- Base plate of a 600 kg lifting AGV; 1,000 a year. It carries the lift's 6.35 kN.
- Datum: plate's middle, x forward, y left, mm. Top face 27 above ground.
- Surrounding skin: inside y=±322; ends R482 about x=∓34; corners R37, 30° facet, R37, from x=±275.
- Casters (±315,±195) sweep R64; rear ones also shift 3.
- Drive units: x=±48, |y| 200–271, dipping below the plate. Wheel arches: x=±102, |y|>279.
- Lift nuts: Ø62 at (±72,0); snap-in plugs for a 72 mm hole close their wells. Camera view at middle: 50×66.
- Web tongues 30×5: along x at (−160,±227.5), (130,±227.5); along y at (±242.5,±100).
- Lift feet: M6 (±106,±48), (±222,±48); 6 mm dowels (200,48), (−200,−48).
- M4 pairs, 112 apart: along y (100,±162), (−100,162); along x (177,±266). 98 apart: along y (188,165); along x (−185,−294). 56 apart along x: (−200,−90), (−200,−128), (−200,−170), (−95,−170).
- M4: (±121,±309), (56,125.5).
- M5: (308±40,±111), (400±13,±78), (−332±10,±120), (−425,±51); from below (406,±127).
- Battery pegs: Ø10 (−332,±75).

The plate has to carry the lift's load between many openings, so I take S355, 6 mm thick, and leave the bending stiffness to the webs welded on top. Six millimetres also gives an M5 thread more than its own diameter of length, so the equipment screws straight into the plate without nuts.

Laser cutting makes the outline and every large opening in one pass. The slots are 1 mm larger than the tongues, so the webs drop in. Front caster wells are 132 mm, 2 mm clear of the sweep. The rear ones are 138 mm, because those casters also shift by 3 mm; that leaves a rim of 13 mm toward the end of the plate, the narrowest there.

The wheel notches are stepped: 110 mm wide for the drive unit, 208 mm for the arch. Screws from below are countersunk to keep the underside flush. The dowel holes are reamed after welding, since the heat moves them. The underside's edges are broken by 0.4 mm.

The part in build123d (millimetres):

```python
"""Floor. Its underside is at z = 0, which lies 21 above ground."""

from collections import namedtuple
from math import atan2, cos, degrees, radians, sin, sqrt
from build123d import *

HALF_WIDTH = 325
NOSE_R, NOSE_CENTRE = 485, -34  # each end is bowed about a point behind the middle
CORNER_R, CORNER_X, FACET_ANGLE = 40, 275, 30
EDGE_BREAK = 0.4  # on the cut edges of the underside
WELL_X = 406
WELL_Y = 127
LIDAR_X = 400
LIDAR_Z = 135
FLOOR_Z, FLOOR_T = 27, 6  # top face and thickness
BAND_T, WELD_GAP, WEB_T = 3, 0.1, 5
SPAR_Y = 227.5
BULKHEAD_X = 240
SPAR_TONGUES, BULKHEAD_TONGUES, TONGUE = (-160, 130), (-100, 100), (30, 4)
CASTER_X, CASTER_Y, CASTER_WELLS = 315, 195, (132, 138)  # front and rear wells; the rear casters rock
CONTACT_X = -420
CONTACT_T = 10
CONTACT_FEET = 102
TREAD = (279, 321)
ARCH_SCREW = (121, 16)
Bush = namedtuple("Bush", "bore d length flange flange_t")  # ISO 3547, flanged
IDLER_BUSH = Bush(16, 18, 12, 24, 1)
REDUCER_IN = 200
Spur = namedtuple("Spur", "module teeth backlash hub_d hub face bore key recess")
JOURNAL_D = 20
NUT_WELL = 72
CHEEK_Y = 42
PLATE_T = 12
CHEEK_FEET = (-222, -106, 106, 222)
FOOT_DOWEL_X = 200
SCREW_GEAR = Spur(2, 48, 0.1, 30, 5, 15, JOURNAL_D, 6, (78, 6))
IDLER = SCREW_GEAR._replace(teeth=24, hub_d=26, hub=10, bore=IDLER_BUSH.d, key=None, recess=None)
CAMERA_OPENING = (52, 68)
BATTERY_X = -332
BATTERY = (170, 220, 170)
Hat = namedtuple("Hat", "length inside height foot t")  # top-hat bracket; height to the underside of its top
STRAP = Hat(40, BATTERY[1] + 2, BATTERY[2] + 2, 13, 2)
TRAY = Hat(112, 194, 40, 18, 2)
LIDAR_STAND = Hat(48, 110, LIDAR_Z - FLOOR_Z - 3, 26, 3)
TRAY_X = 308
WHEEL_DRIVE_AT = (100, 162)
OUTER_DRIVE_AT = (177, 266)
DRIVE_BOLTS = 112
SAFETY_AT = (-100, 162)
COMPUTER_AT, CONVERTER_AT, BOX_BOLTS = (188, 165), (-185, -294), 98
BUS_AT, PRECHARGE_AT, CONTACTOR_AT, FUSE_AT, SMALL_BOLTS = (-200, -90), (-95, -170), (-200, -170), (-200, -128), 56
PAIR_CLAMP_AT = (56, 125.5)
FRAME_INSET = BAND_T + WELD_GAP
SCREW_X = IDLER.module * (SCREW_GEAR.teeth + IDLER.teeth) / 2
PITCH = {3: 0.5, 4: 0.7, 5: 0.8, 6: 1, 8: 1.25}
CLEARANCE = {3: 3.4, 4: 4.5, 5: 5.5, 6: 6.6, 8: 9}
COUNTERBORE = {5: (10, 5.5), 6: (11, 7), 8: (14, 9)}
COUNTERSINK = 2.24  # ISO 10642 head, times the thread
Holes = namedtuple("Holes", "kind size depth face places")


def top(z):
    return Plane.XY.offset(z)


def under(z):
    """Looks down; places on it are (x, -y)."""
    return Plane((0, 0, z), x_dir=(1, 0, 0), z_dir=(0, 0, -1))


def polar(r, angle, about=(0, 0)):
    return about[0] + r * cos(radians(angle)), about[1] + r * sin(radians(angle))


def grid(dx, dy, about=(0, 0)):
    """The corners of a rectangle, or a pair if one side is 0."""
    return sorted({(about[0] + i * dx / 2, about[1] + j * dy / 2) for i in (-1, 1) for j in (-1, 1)})


def hat_feet(hat, pitch=0):
    return grid(pitch, hat.inside + 2 * hat.t + 2 * hat.foot - 12)


FRONT_CASTERS, REAR_CASTERS = (grid(0, 2 * CASTER_Y, (x, 0)) for x in (CASTER_X, -CASTER_X))
WHEEL_DRIVES, OUTER_DRIVES = (grid(0, 2 * y, (x, 0)) for x, y in (WHEEL_DRIVE_AT, OUTER_DRIVE_AT))
WELLS = grid(0, 2 * WELL_Y, (WELL_X, 0))
BALL_SCREWS = grid(2 * SCREW_X, 0)
CHEEK_MID = CHEEK_Y + PLATE_T / 2


def shifted(places, x, y=0):
    return [(u + x, v + y) for u, v in places]


FLOOR_HOLES = dict(
    cheeks=Holes("sunk", 6, FLOOR_T, under(0), [(x, s * CHEEK_MID) for x in CHEEK_FEET for s in (-1, 1)]),
    dowels=Holes("reamed", 5.98, FLOOR_T, top(FLOOR_T), [(s * FOOT_DOWEL_X, s * CHEEK_MID) for s in (-1, 1)]),
    cover_posts=Holes("sunk", 5, FLOOR_T, under(0), WELLS),
    drives=Holes("tapped", 4, FLOOR_T, top(FLOOR_T), [p for at in (*WHEEL_DRIVES, SAFETY_AT) for p in grid(0, DRIVE_BOLTS, at)] + [p for at in OUTER_DRIVES for p in grid(DRIVE_BOLTS, 0, at)]),
    boxes=Holes("tapped", 4, FLOOR_T, top(FLOOR_T), grid(0, BOX_BOLTS, COMPUTER_AT) + grid(BOX_BOLTS, 0, CONVERTER_AT)),
    power=Holes("tapped", 4, FLOOR_T, top(FLOOR_T), [p for at in (BUS_AT, PRECHARGE_AT, CONTACTOR_AT, FUSE_AT) for p in grid(SMALL_BOLTS, 0, at)]),
    contacts=Holes("tapped", 5, FLOOR_T, top(FLOOR_T), grid(0, CONTACT_FEET, (CONTACT_X - CONTACT_T / 2, 0))),
    arches=Holes("tapped", 4, FLOOR_T, top(FLOOR_T), grid(2 * ARCH_SCREW[0], 2 * (HALF_WIDTH - ARCH_SCREW[1]))),
    brackets=Holes("tapped", 5, FLOOR_T, top(FLOOR_T), shifted(hat_feet(TRAY, 80), TRAY_X) + shifted(hat_feet(LIDAR_STAND, 26), LIDAR_X) + shifted(hat_feet(STRAP, 20), BATTERY_X)),
    lead_post=Holes("tapped", 4, FLOOR_T, top(FLOOR_T), [PAIR_CLAMP_AT]),
    pegs=Holes("plain", 10.5, FLOOR_T, top(FLOOR_T), grid(0, 150, (BATTERY_X, 0))))


def drill_depth(holes):
    """How deep the tap drill of a blind hole goes."""
    return holes.depth + 3 * PITCH[holes.size]


def drill(*tables):
    """Cuts the holes into the part that is being built."""
    for holes in tables:
        kind, size, depth, face, places = holes
        d = CLEARANCE[size] if kind in ("clear", "sunk", "bored") else size
        with Locations(*[face.location * Pos(*place) for place in places]):
            Cylinder(d / 2, depth, align=HANGING, mode=Mode.SUBTRACT)
            if kind == "blind":
                Cylinder((size - PITCH[size]) / 2, drill_depth(holes), align=HANGING, mode=Mode.SUBTRACT)
            if kind == "short":
                with Locations((0, 0, -depth)):
                    Cone(0, d / 2, 0.3 * d, align=HANGING, mode=Mode.SUBTRACT)
            if kind == "sunk":
                Cone(0, COUNTERSINK * size / 2, COUNTERSINK * size / 2, align=HANGING, mode=Mode.SUBTRACT)
            if kind == "bored":
                Cylinder(COUNTERBORE[size][0] / 2, COUNTERBORE[size][1], align=HANGING, mode=Mode.SUBTRACT)


HANGING = (Align.CENTER, Align.CENTER, Align.MAX)


def outline(points, plane=Plane.XY):
    """A closed outline through points (u, v) or (u, v, corner radius)."""
    with BuildSketch(plane) as sketch:
        with BuildLine():
            Polyline(*[p[:2] for p in points], close=True)
        make_face()
        for u, v, r in [p for p in points if len(p) == 3]:
            fillet(sketch.sketch_local.vertices().sort_by_distance((u, v, 0))[0], r)
    return sketch.sketch


def mirrored(points):
    """The right half of an outline and its mirror image about u = 0."""
    return points + [(-p[0], *p[1:]) for p in reversed(points)]


def corner_centres():
    """Centres of the two rounds at a corner, and the bearing at which the bowed end begins."""
    first = (CORNER_X, HALF_WIDTH - CORNER_R)
    dx, dy = first[0] - NOSE_CENTRE, first[1]
    along = dx * cos(radians(FACET_ANGLE)) - dy * sin(radians(FACET_ANGLE))
    facet = -along + sqrt(along**2 - dx**2 - dy**2 + (NOSE_R - CORNER_R) ** 2)
    second = polar(facet, -FACET_ANGLE, first)
    return first, second, degrees(atan2(second[1], second[0] - NOSE_CENTRE))


def plan(inset, z, start=-40, wider=0):
    """The front half of the body from above, drawn in by inset; wider runs the corner facets further out."""
    first, second, bearing = corner_centres()
    first, r, facing = polar(-wider, -FACET_ANGLE, first), CORNER_R - inset, 90 - FACET_ANGLE
    side = [(start, first[1] + r), polar(r, 90, first), polar(r, facing, first), polar(r, facing, second), polar(r, bearing, second)]
    with BuildSketch(top(z)) as sketch:
        with BuildLine():
            for s in (1, -1):
                a, b, c, d, e = [(x, s * y) for x, y in side]
                Line(a, b)
                RadiusArc(b, c, s * r)
                Line(c, d)
                RadiusArc(d, e, s * r)
            RadiusArc(side[-1], e, NOSE_R - inset)
            Line(side[0], a)
        make_face()
    return sketch.sketch


with BuildPart() as part:
    with BuildSketch():
        add(plan(FRAME_INSET, 0, start=0))
        mirror(about=Plane.YZ)
        for casters, well in zip((FRONT_CASTERS, REAR_CASTERS), CASTER_WELLS):
            with Locations(*casters):
                Circle(well / 2, mode=Mode.SUBTRACT)
        for s in (-1, 1):  # wheel notches
            notch = [(55, s * (REDUCER_IN - 8), 8), (55, s * (TREAD[0] - 3), 5), (104, s * (TREAD[0] - 3), 5), (104, s * HALF_WIDTH)]
            add(outline(mirrored(notch)), mode=Mode.SUBTRACT)
        with Locations(*BALL_SCREWS):
            Circle(NUT_WELL / 2, mode=Mode.SUBTRACT)
        RectangleRounded(*CAMERA_OPENING, 12, mode=Mode.SUBTRACT)
        with Locations(*[(x, s * SPAR_Y) for x in SPAR_TONGUES for s in (-1, 1)]):
            Rectangle(TONGUE[0] + 1, WEB_T + 1, mode=Mode.SUBTRACT)
        with Locations(*[(s * (BULKHEAD_X + WEB_T / 2), y) for y in BULKHEAD_TONGUES for s in (-1, 1)]):
            Rectangle(WEB_T + 1, TONGUE[0] + 1, mode=Mode.SUBTRACT)
    extrude(amount=FLOOR_T, dir=(0, 0, 1))
    chamfer(part.faces().sort_by(Axis.Z)[0].edges(), EDGE_BREAK)
    drill(*FLOOR_HOLES.values())

result = part.part
```
